A shredder's left side frame carries the chamber in front and the rear frame behind, up to 26 kN, half of 5.2 t. Measured from the floor and from the rotor's axis, the chamber's pad lies at height 730, 190 to either side of the axis, and the rear frame's pad at 835, from 1,120 to 1,370 behind. The rear pad is 85 wide and reaches 50 past the frame's outer face. A drive deck, top at 330, joins the outer face from 210 to 1,310 behind. The motor, 355 in diameter, lies across the frame with its centre 870 behind at height 535, and slides 55 forward and 35 back. A lamp and a sensor on the plate inside need their plugs reached, 30 and 115 before the axis at height 700. An air unit hangs outside on two M6 screws, 1,259 and 1,321 behind at height 645, and its cable must pass inside. The underside is at 130. Yearly need: 40.

The motor decides this outline, because its tail passes over the frame. Between chamber and rear leg the plate therefore drops to 330, flush with the deck, and the motor's underside clears it by 27. The leg's front edge stands 1,170 behind the axis. Slid fully back, the motor reaches 870 + 35 + 178 = 1,083, which leaves 87.

The frame is a single laser-cut plate of 20 mm S355, so no joint lies between the chamber's seat and the leg. Just above its root the leg is about 180 wide. If it took the whole load alone, the compression would be 26,000/(180 × 20) = 7 MPa. The pad's middle lies 17.5 outside the plate's, so bending adds 26,000 × 17.5/(180 × 20²/6) = 38 MPa. Together that is 45 MPa, far under the 345 MPa at which S355 of this thickness yields.

Two 28 mm holes let the plugs of lamp and sensor through, a 60 mm hole passes the air unit's cable, and two M6 threads hold that unit. At 1,595 long the blank doesn't fit the tumbler, so its edges are deburred by hand.

The model, in build123d:

```python
"""Left frame."""

from build123d import *

RIGHT = (1, 0, 0)
LEFT = (-1, 0, 0)
BACK = (0, 1, 0)


def at(point, way):
    """The place of a screw, pin or ring: its z points along way."""
    return Plane(origin=point, x_dir=BACK if way[0] else RIGHT, z_dir=way).location


def yz(place, y=0, z=0):
    point = (place * Pos(0, y, z)).position
    return point.Y, point.Z


SIDE_X = 700
AXIS_Z = 1030
BASE_Z, KERB_Z, RAIL_Z = 130, 192, 330
BASE_FRONT = -35
BASE_BACK = 1365
BEAM_END_T, FRAME_T = 15, 20
FRAME_X = SIDE_X + BEAM_END_T
FRAME_OUT = FRAME_X + FRAME_T
SADDLE_H, PAD_T, PAD_BACK = 270, 30, 295
PAD_Z = AXIS_Z - SADDLE_H - PAD_T
LEG_Z = 835
LEG_BACK = 1445
LAMP, CHUTE_SENSOR = at((-SIDE_X, -30, 700), RIGHT), at((-SIDE_X, -115, 700), RIGHT)
AIR_UNIT = at((-FRAME_OUT, 1290, 600), LEFT) * Rot(0, 0, 180)
AIR_UNIT_HOLES = [Pos(x, 45, 4) for x in (-31, 31)]
CUT = Mode.SUBTRACT


def outline(points, holes=()):
    """A sketch through corners (u, v) or (u, v, radius), less holes (diameter, centres)."""
    corners = [p[:2] for p in points]
    area = sum(a[0] * b[1] - a[1] * b[0] for a, b in zip(corners, corners[1:] + corners[:1]))
    with BuildSketch() as sketch:
        Polygon(*(corners if area > 0 else corners[::-1]), align=None)
        for u, v, radius in (p for p in points if len(p) == 3):
            fillet(sketch.vertices().sort_by_distance((u, v, 0))[0], radius)
        for d, centres in holes:
            with Locations(*centres):
                Circle(d / 2, mode=CUT)
    return sketch.sketch


def side(points, holes=(), x=0):
    """An outline in (y, z), on the plane at x."""
    return Plane.YZ.offset(x) * outline(points, holes)


def frame_outline(nose, leg, sole):
    return [*nose, (-150, PAD_Z), (PAD_BACK, PAD_Z), (PAD_BACK, 595, 60), (615, RAIL_Z, 30), *leg, (LEG_BACK, LEG_Z), (1325, 232), (BASE_BACK, KERB_Z), (BASE_BACK, sole)]


corners = frame_outline([(BASE_FRONT, BASE_Z), (BASE_FRONT, 560, 60), (-150, 675)], [(1170, RAIL_Z, 30), (1170, LEG_Z)], BASE_Z)
with BuildPart() as part:
    extrude(side(corners, [(60, [(1310, 760)]), (28, [yz(LAMP), yz(CHUTE_SENSOR)]), (6, [yz(AIR_UNIT * hole) for hole in AIR_UNIT_HOLES])]), FRAME_T)

result = part.part
```
